The upright shaft of a bench robot's base carries a turntable and turns it. Height zero is the turntable's underside, which also rests on the upper bush.

Two plastic bushes of 14 mm bore lie at 0 to -8 and -14 to -22; they swell a little in damp air. Below them a coupling hub with an 8 mm bore runs from -23 to -30, with an M4 set screw halfway, and its disc starts at -30. The stand's thickness may vary, so the shaft may sit slightly lower than drawn.

The turntable is 5 mm cast acrylic, which varies in thickness by a tenth and mustn't be squeezed hard. Above it, keep below 16 mm, where the arm sweeps, and within 7 mm of the axis, where an upright plate stands. The shaft takes 0.4 N m of torque and 0.4 N m of tilt. Build rate: ten a year.

Tilt puts 0.4 / 0.014 = 29 N on each bush, which a 14 mm shaft hardly notices: about 1.5 MPa in the journal, and at most 7 in the flatted spigot on top. Aluminium bar, turned and then milled for two flats, is enough.

The journal is 13.9 mm. That tenth of play keeps it free when the bushes swell. Its lower stub, 7.97 mm, ends 1 mm above the coupling's disc, and the step above it stays 1.5 mm over the hub, so a thin stand can let the shaft down without jamming.

At the top, a 9 mm spigot sits in the turntable, bonded there, with a flat to pass the torque. It's exactly as tall as the sheet, drawn as 5 mm. Measure the sheet and set THICK to it before the shaft is turned, as a thicker sheet would take the nut's pull itself. The washer under the M6 nut therefore draws down on metal and not on acrylic. The stud ends 11.5 mm above the turntable's underside, below the arm's sweep. A relief groove at its foot lets the thread run out.

CAD program (build123d, mm):

```python
"""Spindle. Fast in the turntable; it drops through the bushes into the coupling.

z = 0 is its lower end; the turntable's underside lies at SPINDLE_SHOULDER, 29 mm up.
"""

from build123d import *

THICK = 5  # cast acrylic, which varies by a tenth: set this to the sheet as measured
TOP_T = 15
LEG_H = 115
DECK = LEG_H + TOP_T
BUSH_BORE = 14
BUSH_FLANGE_T = 1
TURNTABLE_Z = DECK + THICK + BUSH_FLANGE_T
COUPLING_BORE = 8
COUPLING_HUB = 7
COUPLING_LIFT = 1  # under the lower bush, which its upper hub meets when the robot is lifted by the arm
COUPLING_TOP = LEG_H - BUSH_FLANGE_T - COUPLING_LIFT
STUB_D = COUPLING_BORE - 0.03  # the shaft's lower end, in the coupling
SPINDLE_END_GAP, SPINDLE_STEP_GAP = 1, 1.5  # over the coupling's disc and over its upper hub: thin plywood lets the spindle down
SPINDLE_Z = COUPLING_TOP - COUPLING_HUB + SPINDLE_END_GAP
SPINDLE_STUB_L = COUPLING_TOP + SPINDLE_STEP_GAP - SPINDLE_Z
SPINDLE_JOURNAL = BUSH_BORE - 0.1  # still free when the bushes swell in damp air
SPINDLE_SHOULDER = TURNTABLE_Z - SPINDLE_Z
SPINDLE_THREAD, SPINDLE_STUD_L = 6, THICK + 6.5  # M6; the stud's end above the shoulder
SPIGOT_D, SPIGOT_L = 9, THICK  # bonded in the turntable; the nut (2 N m) draws its washer down on the spigot, not on the sheet
BASE_FLAT = 3.2  # on the spigot and the stub, from the axis
SPINDLE_RELIEF_D, SPINDLE_RELIEF_W = 4.6, 2
SPINDLE_L = SPINDLE_SHOULDER + SPINDLE_STUD_L
EDGE, SMALL_EDGE = 0.5, 0.3  # lead-in chamfers; the small one where an end face bears
ON_BASE = (Align.CENTER, Align.CENTER, Align.MIN)


def turned(profile):
    """The half section of a round piece, from its (radius, z) corners."""
    with BuildSketch(Plane.XZ) as section:
        Polygon(*profile, align=None)
    return section.sketch


def cut_flat(flat, start, length, d):
    """A flat toward +y on a shaft along z."""
    with Locations((0, flat + d / 2, start)):
        Box(d, d, length, align=ON_BASE, mode=Mode.SUBTRACT)


stub, journal, spigot, stud = STUB_D / 2, SPINDLE_JOURNAL / 2, SPIGOT_D / 2, SPINDLE_THREAD / 2
relief, spigot_top = SPINDLE_RELIEF_D / 2, SPINDLE_SHOULDER + SPIGOT_L
relief_top = spigot_top + SPINDLE_RELIEF_W
with BuildPart() as spindle:
    revolve(turned([
        (0, 0), (stub - EDGE, 0), (stub, EDGE), (stub, SPINDLE_STUB_L), (journal - EDGE, SPINDLE_STUB_L), (journal, SPINDLE_STUB_L + EDGE),
        (journal, SPINDLE_SHOULDER - SMALL_EDGE), (journal - SMALL_EDGE, SPINDLE_SHOULDER), (spigot, SPINDLE_SHOULDER),
        (spigot, spigot_top - SMALL_EDGE), (spigot - SMALL_EDGE, spigot_top), (relief, spigot_top), (relief, relief_top),
        (stud, relief_top), (stud, SPINDLE_L - EDGE), (stud - EDGE, SPINDLE_L), (0, SPINDLE_L)]), Axis.Z)
    cut_flat(BASE_FLAT, 0, COUPLING_HUB, STUB_D)
    cut_flat(BASE_FLAT, SPINDLE_SHOULDER, SPIGOT_L, SPIGOT_D)

result = spindle.part
```
